This part closes the motor and electronics bay of an electric gripper, and is clamped between the gripper's body and the plate it hangs from. Datum: gripper axis; z = 0 on the body.

- Body: 152 (y) x 96 mm, its long sides bevelled 3 mm over the last 20 mm at each end.
- Bay opening: 84 mm wide from y = -56 to 36, then stepping in to 56 mm at y = 70. A rubber gasket lies 1.2 to 4.2 mm outside its edge.
- M4 threads in the body at (±42, 50) and (±18, -65).
- M6 mounting screws at (±38, ±67). Those at (38, 67) and (-38, -67) pass through centring sleeves, 10 mm in diameter and 14 mm long, sunk 3 mm into body and plate.
- The spinning motor ends 3.3 mm below z = 0; leave it 5 mm of air.
- The top must be flat. IP67, coolant. 400 a year.

The sleeves settle the thickness: 14 mm less 3 mm at each end leaves 8 mm. The cover is milled from 6061-T6 plate in two set-ups and anodised against coolant.

Its outline follows the body, so the sides run through without a step. The underside is recessed by 3 mm over the bay's own plan. That gives the motor 6.3 mm of air and leaves a 5 mm roof, while the rim stays flat where the gasket presses.

Four countersunk M4 screws close the bay before the gripper is mounted. Their heads lie below the top face, so the plate above seats flat. The M6 screws pass straight through into the body, and the gripper's weight never hangs on the cover. Two of their holes are 10 mm for the sleeves; the other two are 6.6 mm clearance holes.

CAD program (build123d, mm):

```python
"""Cover."""

from math import hypot
from build123d import *

COVER_H = 8
BODY_L, BODY_W, BEVEL_L, BEVEL_W = 152, 96, 20, 3
BAY_R = 6.5
BAY_X, BAY_END, WALL_Y, WALL_T = 42, -56, 34, 4
BOARD_BAY = [(34, 43), (34, 54), (28, 60), (28, 70)]
COVER_RECESS = 3
CORNER_SCREWS = [(38, 67), (-38, -67), (-38, 67), (38, -67)]  # the first two take centring sleeves
COVER_SCREWS = [(42, 50), (-18, -65), (-42, 50), (18, -65)]
CLEAR = {2.5: 2.9, 3: 3.4, 4: 4.5, 5: 5.5, 6: 6.6, 8: 9}
UP, DOWN = (0, 0, 1), (0, 0, -1)
BASE = (Align.CENTER, Align.CENTER, Align.MIN)


def on(points, z):
    return [(x, y, z) for x, y, *_ in points]


def holes(points, way, *steps, lead_in=0):
    """Cuts coaxial (diameter, depth) steps from each point along way."""
    with Locations(*[Plane(p, z_dir=way) for p in points]):
        for d, depth in steps:
            Cylinder(d / 2, depth, align=BASE, mode=Mode.SUBTRACT)
        if lead_in:
            Cone(steps[0][0] / 2 + lead_in, steps[0][0] / 2, lead_in, align=BASE, mode=Mode.SUBTRACT)


def countersunk(points, way, size, through):
    holes(points, way, (CLEAR[size], through), lead_in=(2.24 * size - CLEAR[size]) / 2 + 0.05)


def mirrored(points):
    """A closed outline from its right half, given from front to back."""
    return [*points, *[(-x, y) for x, y in points[::-1]]]


def body_outline():
    with BuildSketch() as plan:
        w, l = BODY_W / 2, BODY_L / 2
        Polygon(*mirrored([(w - BEVEL_W, -l), (w, BEVEL_L - BODY_L / 2), (w, BODY_L / 2 - BEVEL_L), (w - BEVEL_W, l)]), align=None)
        fillet([v for v in plan.vertices() if abs(v.Y) > l - 1], 1)
    return plan.sketch


def bays(divided):
    """Plan of the gear and board bays, or of the motor bay, which runs into the board bay."""
    with BuildSketch() as plan:
        if divided:
            Polygon(*mirrored([(BAY_X, BAY_END), (BAY_X, WALL_Y)]), align=None)
            Polygon(*mirrored([(BOARD_BAY[0][0], WALL_Y + WALL_T), *BOARD_BAY[1:]]), align=None)
        else:
            Polygon(*mirrored([(BAY_X, BAY_END), (BAY_X, WALL_Y + 2), *BOARD_BAY]), align=None)
        ridges = mirrored([BOARD_BAY[2]] if divided else [BOARD_BAY[0], BOARD_BAY[2]])
        fillet([v for v in plan.vertices() if all(hypot(v.X - x, v.Y - y) > 0.1 for x, y in ridges)], BAY_R)
    return plan.sketch


with BuildPart() as cover:
    extrude(body_outline(), COVER_H, dir=UP)
    extrude(bays(False), COVER_RECESS, dir=UP, mode=Mode.SUBTRACT)
    holes(on(CORNER_SCREWS[:2], COVER_H), DOWN, (10, COVER_H), lead_in=0.3)
    holes(on(CORNER_SCREWS[2:], COVER_H), DOWN, (CLEAR[6], COVER_H))
    countersunk(on(COVER_SCREWS, COVER_H), DOWN, 4, COVER_H)

result = cover.part
```
